- Holds the electrics and window drive at the top front of a safety cabinet, and seals them off from the fan room behind and below, which is under suction.
- x runs forward from the back, h up from the shell's lower edge, y from mid-width. The front plane is at x 755 mm at h 0 and leans back 9°.
- Side walls at y ±650; front posts from y ±600 outward; roof underside at h 1,323.5.
- Three drive brackets bear on a face at x 427, with M5 screws at y -542, 352 and 542, h 1,241.5 and 1,307.5.
- The window's cables pull down with (2.9 + 0.8) N m / 0.020 m = 185 N together, 148 mm ahead of that face.
- A service panel's seal needs a face 1,170 to 1,192 mm up the slope, with seven M4 screws at 1,180.
- Also carried: power supply, control board, two M5 earth studs, M20 cable gland, test port.
- Keep free: x below 399, and h below 1,153, where a fan unit is drawn out.
- 300 a year.

One bent sheet can be shelf, partition and sealing face, with no seam between them to leak. It is laser-cut steel, welded into the shell and powder-coated.

- **Profile.** A 26 mm lip lies in the front plane, a floor runs 141 mm back, and a wall rises 141.5 mm to the roof. The lip gives the panel's seal its flat face and ends at h 1,156, 3 mm above the fan unit's path.
- **Thickness.** The cables put 185 N x 0.148 m = 27 N m on the wall. Over the 66 mm between screw rows that is about 415 N of pull, shared by three upper screws. I use 2 mm sheet here.
- **Corners.** The lip is cut back to 1,199.5 mm to fit between the posts. Two ears carry the floor forward behind them, to close the corners.
- **Threads.** Pressed-in nuts take the screws: 2 mm of sheet holds fewer than three turns of M4. Their holes are 5.4 mm for M4 and 6.4 mm for M5.

The model, in FreeCAD:

```python
"""Bay."""

import FreeCAD as App
import Part
from FreeCAD import Vector
from math import cos, radians, sin, tan

DEPTH = 798
WIDTH = 1303
TOP = 1325
SHEET, STIFF, PLATE, SEAM = 1.5, 2, 3, 0.25
INSIDE = WIDTH / 2 - SHEET
CHAMBER = 600
LEAN, FRONT_X = 9, 755
BAY_X, BAY, LIP = 425, 1180, 24  # electrics bay
SASH_OUT = 15
EYE_T = 2.5
CABLE_OUT = SASH_OUT + 6 + EYE_T / 2
DRUM = 20
SHAFT_UP = 1290
BRACKET_Y = 520
BALANCER_Y = 330
PANEL_UP = 988
BOARD_HOLES = [(a * 74, b * 44) for a in (-1, 1) for b in (-1, 1)]
PCB = 1.6
BOTH = (-1, 1)
CLINCH = {4: 5.4, 5: 6.4}


def front(h, out=0):
    """The point of the sloped front at a height, or of a plane that far out of it."""
    return FRONT_X - h * tan(radians(LEAN)) + out / cos(radians(LEAN)), h


def facing(x, h, rise=0, y=0):
    """A frame on a face that looks forward: x across, y up the face, z out of it."""
    c, s = cos(radians(rise)), sin(radians(rise))
    return App.Placement(Vector(x, y, h), App.Rotation(Vector(0, 1, 0), Vector(-s, 0, c), Vector(c, 0, s), "ZXY"))


def pos(x, y, z):
    return App.Placement(Vector(x, y, z), App.Rotation())


def turn(axis, angle):
    return App.Placement(Vector(0, 0, 0), App.Rotation(axis, angle))


FRONT = facing(FRONT_X, 0, LEAN)
BAY_WALL = facing(BAY_X + STIFF, 1252)
AXLE = App.Placement(FRONT.multVec(Vector(0, SHAFT_UP, CABLE_OUT - DRUM)), App.Rotation())
REACH = AXLE.Base.x - BAY_X - STIFF
SUPPLY = BAY_WALL * pos(60, 0, 0)
CONTROL = BAY_WALL * pos(-240, 0, 6)
GLAND = BAY_WALL * pos(-380, 0, 0)
TEST_PORT = pos(500, 430, BAY + STIFF)  # aerosol is sampled in the fan room
BRACKETS = [AXLE * pos(0, k * BRACKET_Y, 0) * turn(Vector(1, 0, 0), 90 - 90 * k) for k in BOTH]
BRACKETS.append(AXLE * pos(0, BALANCER_Y, 0))
BAY_ROW = [FRONT * pos(170 * n, PANEL_UP + 192, 2 + SHEET) for n in range(-3, 4)]
BRACKET_SCREWS = [
    bracket * pos(PLATE - REACH, 22, k * 33) * turn(Vector(0, 1, 0), 90) for bracket in BRACKETS for k in BOTH
]
SUPPLY_SCREWS = [SUPPLY * pos(115.5 * k, 45 * k, SHEET) for k in BOTH]
BOARD_SCREWS = [CONTROL * pos(x, y, PCB) for x, y in BOARD_HOLES]
EARTHS = [BAY_WALL * pos(-140, 10, 0), BAY_WALL * pos(-142, 42, 0)]  # for inlet and supply


def strip(path, width, t=SHEET):
    """Sheet that is bent along a path in x and z, to an inside radius of one thickness. The metal lies left of the path."""
    face = [Vector(x, 0, z) for x, z in path]
    left = [Vector(a.z - b.z, 0, b.x - a.x).normalize() for a, b in zip(face, face[1:])]
    back = [p + (m + n) * (t / (1 + m.dot(n))) for p, m, n in zip(face, left[:1] + left, left + left[-1:])]
    radii = [2 * t if m.cross(n).y < 0 else t for m, n in zip(left, left[1:])]
    outline = face + back[::-1]
    section = Part.Face(Part.makePolygon(outline + outline[:1]))
    section.translate(Vector(0, width / 2, 0))
    sheet = section.extrude(Vector(0, -width, 0))
    corners = list(zip(face[1:], radii)) + list(zip(back[1:], [3 * t - r for r in radii]))
    for corner, r in corners:
        edge = min(sheet.Edges, key=lambda e: e.CenterOfMass.distanceToPoint(corner))
        sheet = sheet.makeFillet(r, [edge])
    return sheet


def notch(shape, x0, z0, x1, z1, y):
    """Cuts a rectangle in x and z out of both side edges of a strip, from y outward."""
    return shape.cut([Part.makeBox(x1 - x0, 200, z1 - z0, Vector(x0, k * (y + 100) - 100, z0)) for k in BOTH])


def pierce(shape, places, d, depth=8):
    drill = Part.makeCylinder(d / 2, 2 * depth, Vector(0, 0, -depth))
    return shape.cut([drill.transformed(place.toMatrix()) for place in places])


def ears(h, t=SHEET):
    """The two ears that carry a floor forward into the posts."""
    x = front(h, -SHEET - SEAM)[0]
    wide = INSIDE - CHAMBER - 4
    return [Part.makeBox(10, wide, t, Vector(x - 10, k * (INSIDE + CHAMBER) / 2 - wide / 2, h - t)) for k in BOTH]


bay = strip(
    [front(BAY - LIP), front(BAY + STIFF), (BAY_X + STIFF, BAY + STIFF), (BAY_X + STIFF, TOP - SHEET)],
    2 * INSIDE,
    STIFF,
)
bay = notch(bay, front(BAY)[0] - 6, 0, DEPTH, TOP, CHAMBER - SEAM)
bay = bay.multiFuse(ears(BAY + STIFF, STIFF)).removeSplitter()
bay = pierce(bay, BAY_ROW + SUPPLY_SCREWS, CLINCH[4])
bay = pierce(bay, BRACKET_SCREWS, CLINCH[5])
bay = pierce(bay, BOARD_SCREWS, 4.2, 12)
bay = pierce(bay, EARTHS, 5)
bay = pierce(bay, [GLAND], 20.5)
bay = pierce(bay, [TEST_PORT], 12.5)

result = bay
Part.show(result)
```
